- Catches coolant that drips from a tray of wet ground rods, and rides with it on a sliding carriage. One per machine, ten a year.
- Datum: centre of the carriage's top face, y toward the rear.
- The carriage is 232 × 356 mm, with M8 threads at x ±98, y −120 and y +100. Four posts, 15 mm in diameter, screw into them through the tank, each on a sealing ring.
- The posts hold the tray, 215 × 350 × 20 mm, with its top 68 mm up. They carry its 5 kg.
- Behind the centre, fixed frames pass at least 124 mm to each side and 103 mm up.
- The operator drains it through a G1/4 cock on the right, near the front.
- Water-based emulsion with grit.

Standing emulsion calls for stainless: 1.5 mm 304, laser-cut and folded into an open box, with the four corners TIG-welded by hand. At ten a year that needs no tooling.

It measures 232 × 360 mm, which leaves at least 8 mm to the frames that it passes. Inside, the tray has 7 mm at each side and 3.5 mm at each end for coolant to run down. The walls are 68 mm high, level with the tray's top, so drips from the rods stay in. Below the tray there is room for 229 × 357 × 46 mm, or 3.8 litres.

Four 8.4 mm holes pass the posts' M8 threads, and the posts clamp the tank down. The cock's 13.5 mm hole is in the right wall, 145 mm ahead of centre and 18 mm up. Some coolant stays below the cock's bore; I accept that.

CAD program (FreeCAD, mm):

```python
"""Drip tank."""

import math

import FreeCAD as App
import Part
from FreeCAD import Vector

G14_HOLE = 13.5
SHEET = 1.5

TRAY = (215, 350, 20)
TRAY_POST_H = 48
TRAY_PINS = [(x, y) for y in (-120, 100) for x in (-98, 98)]  # a tray fits one way round only
DRIP_TANK = (232, 360, TRAY_POST_H + TRAY[2])
COCK_AT = (-145, 18)


def folded(w, h, t, length):
    """A sheet channel along y, bent with an inner radius of one thickness."""
    x, r = w / 2, 2 * t

    def line(a, b):
        return Part.LineSegment(Vector(a[0], -length / 2, a[1]), Vector(b[0], -length / 2, b[1])).toShape()

    def bend(side, radius):
        cx, s = side * (x - r), radius * math.sqrt(0.5)
        return Part.Arc(
            Vector(cx + side * radius, -length / 2, r),
            Vector(cx + side * s, -length / 2, r - s),
            Vector(cx, -length / 2, r - radius),
        ).toShape()

    outline = Part.Wire([
        line((-x, h), (-x, r)),
        bend(-1, r),
        line((r - x, 0), (x - r, 0)),
        bend(1, r),
        line((x, r), (x, h)),
        line((x, h), (x - t, h)),
        line((x - t, h), (x - t, r)),
        bend(1, t),
        line((x - r, t), (r - x, t)),
        bend(-1, t),
        line((t - x, r), (t - x, h)),
        line((t - x, h), (-x, h)),
    ])
    return Part.Face(outline).extrude(Vector(0, length, 0))


def pan(w, l, h):
    """A sheet tray on z = 0 with four walls and relieved corners."""
    x, bend = w / 2, 2 * SHEET
    sides = folded(w, h, SHEET, l - 2 * bend)
    ends = folded(l, h, SHEET, w - 2 * bend).rotated(Vector(0, 0, 0), Vector(0, 0, 1), 90)
    strips = [
        Part.makeBox(SHEET, l - bend, h - bend - SHEET, Vector(x0, -(l - bend) / 2, bend + SHEET))
        for x0 in (-x, x - SHEET)
    ]
    return sides.multiFuse([ends, *strips]).removeSplitter()


tank = pan(*DRIP_TANK)  # the corners are welded tight by hand; the beads are left out
holes = [Part.makeCylinder(8.4 / 2, SHEET + 2, Vector(x, y, -1)) for x, y in TRAY_PINS]
holes.append(Part.makeCylinder(G14_HOLE / 2, DRIP_TANK[0], Vector(0, *COCK_AT), Vector(1, 0, 0)))

result = tank.cut(holes)
Part.show(result)
```
